This part parks a dispensing gun on the front of a water purifier and lets it swing at least 35° to either side before it stops. Measured outwards from the pivot, an M5 stud pressed into this part's floor, and upwards from the surface that a 6 mm support plate lies on, the gun hangs by two 10.6 mm trunnions centred 55 mm out and 18.5 mm up, which reach from 12.3 to 17 mm either side of the middle; its 20.5 mm barrel passes down at 62.5 mm, guided by the plate, which is 28 mm wide, ends at 73 mm and has M2 threads at 68 mm, 11.7 mm off the middle. A fixed tongue 20 mm wide runs back from the pivot at heights 7 to 11 mm, the door's slot leaves room from −2.5 to 29.5 mm, and a hand may press down with 20 N at 122.5 mm; 2,000 a year, wiped with ethanol.

The gun must drop in from above and hang from both sides, which a folded channel does in one piece: 1.5 mm DC01 steel, laser-cut, bent and powder-coated. It is 34 mm wide, so its floor stays flat over the 28 mm that the plate needs. The two holes for the M2 screws end only 1.1 mm from where the bends begin, and a hole needs about 3 mm, two sheet thicknesses, to stay round. They are therefore left out of the laser cutting and drilled to 2.4 mm after bending and before coating, from below, where the legs aren't in the drill's way.

Each leg has an 11 mm notch, open at the top, with a round bottom 13.2 mm up. The trunnions have 0.4 mm of play there and sit below the leg's top edge.

The 20 N hand acts 67.5 mm beyond the trunnions, and the plate steadies the barrel about 15.5 mm below them. That pushes the trunnions outwards with 20 x 67.5 / 15.5 = 87 N, or 44 N a leg. The 12.5 mm of leg outside the notch sees only about 6 MPa.

The floor's opening clears the barrel by 0.4 mm a side, so the thin edge doesn't rub on it. The legs run 2 mm behind the pivot, where they meet the tongue at 42.5° and stop the swing.

The model, in OpenSCAD:

```openscad
// Holder. The gun hangs by its trunnions in the two notches.

$fn = 96;

CLEAR_M2 = 2.4;
HOLDER_L = 73;
HOLDER_W = 34;
HOLDER_H = 28.5;
HOLDER_T = 1.5;
HOLDER_HEEL = 2;
NOTCH_X = 55;
NOTCH_W = 11;
NOTCH_FLOOR = 13.2;
EYE_R = 10;
PIVOT_D = 5;
// the barrel's place, its room in the support plate, and the gap between the plate's horns before that room is added
DOCK = 62.5;
DOCK_PLAY = 0.2;
MOUTH = 14;
FORK_SCREWS = [for (s = [-1, 1]) [68, 11.7 * s]];
COLLAR_D = 20.5;

t = HOLDER_T;
length = HOLDER_L + HOLDER_HEEL;
top = HOLDER_H - t;
edge_r = 1;
eps = 0.01;

// A U with its bottom corners rounded, centred on the y axis.
module trough(width, r, floor_z, top_z) {
    hull() {
        for (s = [-1, 1])
            translate([s * (width / 2 - r), floor_z + r])
                circle(r);
        translate([-width / 2, floor_z + r])
            square([width, top_z - floor_z - r]);
    }
}

// The bent sheet, seen along x: bends of inner radius t between floor and legs.
module bent_section() {
    difference() {
        trough(HOLDER_W, 2 * t, -t, top + eps);
        trough(HOLDER_W - 2 * t, t, 0, top + 1);
    }
}

// The legs, seen along y: open notch and rounded top corners.
module side_outline() {
    below = 5;  // keeps the rounded bottom corners clear of the sheet
    offset(r = edge_r) offset(delta = -edge_r)
        difference() {
            translate([-HOLDER_HEEL, -t - below])
                square([length, HOLDER_H + below]);
            hull()
                for (z = [NOTCH_FLOOR + NOTCH_W / 2, top + NOTCH_W])
                    translate([NOTCH_X, z])
                        circle(d = NOTCH_W);
        }
}

// A keyhole: the barrel drops in from above, and only the nozzle's tip passes between the horns.
module dock_seat(play) {
    translate([DOCK, 0]) {
        circle(COLLAR_D / 2 + play);
        translate([0, -MOUTH / 2 - play])
            square([COLLAR_D, MOUTH + 2 * play]);
    }
}

difference() {
    union() {
        intersection() {
            translate([-HOLDER_HEEL - eps, 0, 0])
                rotate([90, 0, 90])
                    linear_extrude(length + 2 * eps)
                        bent_section();
            rotate([90, 0, 0])
                linear_extrude(HOLDER_W + 2, center = true)
                    side_outline();
        }
        translate([0, 0, -t])
            cylinder(r = EYE_R, h = t);
    }
    translate([0, 0, -t - eps])
        linear_extrude(t + 2 * eps) {
            circle(d = PIVOT_D);
            dock_seat(2 * DOCK_PLAY);
        }
    // drilled after bending: leave these out of the laser's flat pattern
    for (p = FORK_SCREWS)
        translate([p[0], p[1], -t - eps])
            cylinder(d = CLEAR_M2, h = t + 2 * eps);
}
```
